- 100 a year, for the top of a drone's electronics case, facing the sky.
- Datum: centre of the case, mm.
- The case is 172 × 90 outside, corner radius 8. A silicone gasket 3 wide lies on its rim and is squeezed by 0.2.
- The case has M3 threads at (±79, ±38).
- A rubber grommet for a 16 mm hole in 2 mm sheet carries two looms out at (−64, 22).
- Two ribbed light pipes, 3 in diameter, press in at (−50, 4.5) and (50, −4.5), above status lights.
- A parachute canister, 187 in diameter, stands upright at (91, 142.5).
- It is taken off for service and must press evenly on the gasket in drizzle.

The gasket is pressed only at the screws, so the lid has to stay flat between them. I use 2 mm aluminium 5052, which is also the thickness that the grommet needs. It is laser-cut, tumbled and clear anodised, with no bends.

Squeezing the gasket, which is 1 mm thick, by 0.2 mm takes about 1 N for each millimetre of rim. With screws at the four corners only, up to 158 mm apart, that would bow the lid by almost 4 mm, and the gasket would lie loose midway and let drizzle in. So the lid has six more screws between the corners, at (±26, ±40) and (±81, 0). The screws are at most 53 mm apart, and the bow is about 0.05 mm, which leaves 0.15 mm of squeeze midway.

The case and the gasket have to match. I ask the case's designer for six more M3 threads at these places, in short bosses, 8 mm across, under the rim; each boss runs 1 mm into the case's wall, which carries it. The case is lowered over a sensor plate of 144 × 68 mm, which these bosses clear by at least 2 mm. I ask the gasket's designer for six more eyes, 8 mm across with 3.4 mm holes.

The outline is 174 × 92 mm with corners of 9 mm radius. It laps the case by 1 mm all round, so water drips off outside the gasket's joint, and it still clears the canister by almost 4 mm.

Ten holes of 3.4 mm take the screws. The grommet's hole is 16 mm. The two holes for the light pipes are cut at 3.0 mm, so that the pipes' ribs grip and close them.

CAD program (CadQuery, mm):

```python
"""Avionics lid."""

import math
import cadquery as cq

M3_CLEAR = 3.4
CONTROLLER_U = 38
STATUS_LED, LIGHT_PIPE = (12, -4.5), (3, 35)
CASE = (172, 90, 61)
CASE_R = 8
CASE_SCREWS = (158, 76)
LID_T, LID_LAP, LID_GROMMET = 2, 1, (-64, 22)
LOOM_D = 5
LID_GROMMET_SIZE = (16, LOOM_D, LID_T)


def polar(r, angle):
    return r * math.cos(math.radians(angle)), r * math.sin(math.radians(angle))


def turned(point, angle):
    (x, y), (c, s) = point, polar(1, angle)
    return x * c - y * s, x * s + y * c


def corners(size):
    return [(x * size[0] / 2, y * size[1] / 2) for x in (-1, 1) for y in (-1, 1)]


LIGHT_PIPES = [turned((CONTROLLER_U + STATUS_LED[0], STATUS_LED[1]), a) for a in (180, 0)]
RIM_SCREWS = corners((52, 80)) + [(-81, 0), (81, 0)]  # between the corner screws, to keep the lid flat on its gasket

lid = (
    cq.Workplane("XY")
    .rect(CASE[0] + 2 * LID_LAP, CASE[1] + 2 * LID_LAP)
    .extrude(LID_T)
    .edges("|Z")
    .fillet(CASE_R + LID_LAP)
)
lid = lid.cut(
    cq.Workplane("XY")
    .pushPoints(corners(CASE_SCREWS) + RIM_SCREWS)
    .circle(M3_CLEAR / 2)
    .extrude(LID_T)
)
lid = lid.cut(
    cq.Workplane("XY")
    .pushPoints([LID_GROMMET])
    .circle(LID_GROMMET_SIZE[0] / 2)
    .extrude(LID_T)
)
lid = lid.cut(
    cq.Workplane("XY")
    .pushPoints(LIGHT_PIPES)
    .circle(LIGHT_PIPE[0] / 2)
    .extrude(LID_T)
)

result = lid
```
